An underwater vehicle's port lamp sits beside the deck, partly below its level. This part holds it. Datum: front fixing screw, on the deck pad; x outboard, y aft, z up.

- Deck: M3 threads at y = 0 and y = 29, both at x = 0. Below the pad, the body fills the space inboard of x = 5.
- Lamp: 30 mm plain barrel, free from y = 8 to y = 37. Its axis lies at x = 21.5 and dips 8 degrees toward the bow; at y = 27.5 it is at z = -6.2.
- The lamp has a larger head in front. It must slide out forward for service and not turn or creep in use.
- The lamp weighs about 115 g and jolts at 2 g.
- Salt water and sun.
- Needed: 30 a year.

The load is only some 2 N, so grip and angle matter more than strength. A slit ring holds a plain barrel without marking it and lets the lamp slide out forward. I print it in ASA with the ring nearly flat, so the hoop runs along the layers.

The ring is 18 mm long with a 5 mm wall, thinned to 1.5 mm beside the body, and its bore is set at the 8 degree dip, so nobody has to aim the lamp. The 2 mm slit faces outboard, where a key can reach. An M3 screw pulls its two ears together, into a melted-in insert.

The foot is a bar 8 mm thick and 9 mm wide over both deck screws, whose heads sit on top. A short block at its rear end joins it to the ring, because the barrel's axis lies below the pad. Under the foot, everything inboard of x = 5 is cut away to clear the body. The bore comes to x = 6.5, so the ring keeps only 1.5 mm there, opposite the slit.

That thin side sets the limit for the clamp screw: 0.1 N m at most. The screw then pulls 0.1 / (0.2 x 0.003) = 170 N. Its lever about the barrel's axis is 22.5 mm against the thin side's 15.75 mm, which puts up to 240 N on 1.5 x 18 mm: 9 MPa, where ASA bears some 40. With a friction of 0.2 the ring still holds the lamp with over 60 N. Five times that torque could crack it.

The model, in OpenSCAD:

```openscad
// Port lamp clamp. Slit ring on a foot; its origin lies under the foot's front screw.

$fn = 96;
eps = 0.01;

CLEAR_3 = 3.4;  // clearance hole, ISO 273
LAMP_AT = [114, -208, 191];
LAMP_DIP = 8;
LAMP_D = 30;
LAMP_L = 62;
LAMP_RING_Z = [-58, -40];
LAMP_RING_D = 40;
LAMP_FOOT_X = 92.5;
LAMP_FOOT_Y = [-187, -158];
LAMP_FOOT_Z = 204;
LAMP_FOOT_T = 8;

LAMP_PINCH = [LAMP_RING_D / 2 + 2.5, 5, (LAMP_RING_Z[0] + LAMP_RING_Z[1]) / 2 + 4];  // under the head of the clamp's screw

origin = [LAMP_FOOT_X, LAMP_FOOT_Y[0], LAMP_FOOT_Z];
span = LAMP_FOOT_Y[1] - LAMP_FOOT_Y[0];
r = LAMP_RING_D / 2;
back = LAMP_RING_Z[0];
front = LAMP_RING_Z[1];

// Points of a quarter circle, counterclockwise from angle start.
function quarter(centre, radius, start, steps = 16) =
    [for (i = [0 : steps]) centre + radius * [cos(start + 90 * i / steps), sin(start + 90 * i / steps)]];

module lamp_place() {
    translate(LAMP_AT - origin) rotate([90 + LAMP_DIP, 0, 0]) children();
}

module ring() {
    difference() {
        union() {
            rotate_extrude()
                polygon(concat(
                    [[0, back]],
                    quarter([r - 2, back + 2], 2, -90),
                    [[r, front - 6], [r - 1, front - 5], [r, front - 4]],
                    quarter([r - 1.5, front - 1.5], 1.5, 0),
                    [[0, front]]
                ));
            translate([0, LAMP_PINCH[1], 0]) rotate([90, 0, 0])
                linear_extrude(14)
                    polygon(concat(
                        [[r - 4, front - 11]],
                        quarter([r + 4, front - 8], 3, -90),
                        quarter([r + 4, front - 3], 3, 0),
                        [[r - 4, front]]
                    ));
        }
        // slit
        translate([0, -1, back - eps]) cube([r + 8, 2, front - back + 2 * eps]);
        // pinch screw
        translate(LAMP_PINCH + [0, eps, 0]) rotate([90, 0, 0])
            cylinder(d = CLEAR_3, h = 14 + 2 * eps);
        translate(LAMP_PINCH - [0, 14 + eps, 0]) rotate([-90, 0, 0])
            cylinder(d = 4, h = 7 + eps);
    }
}

module foot() {
    linear_extrude(LAMP_FOOT_T) {
        hull()
            for (y = [0, span]) translate([0, y]) circle(d = 9);
        translate([0, span - 12]) square([9, 16.5]);
    }
}

difference() {
    union() {
        foot();
        difference() {
            lamp_place() ring();
            // room below the foot
            translate([-10, -10, -40]) cube([15, 70, 40]);
        }
    }
    lamp_place() cylinder(d = LAMP_D, h = 4 * LAMP_L, center = true);
    // foot screws
    for (y = [0, span])
        translate([0, y, -eps]) cylinder(d = CLEAR_3, h = LAMP_FOOT_T + 2 * eps);
}
```
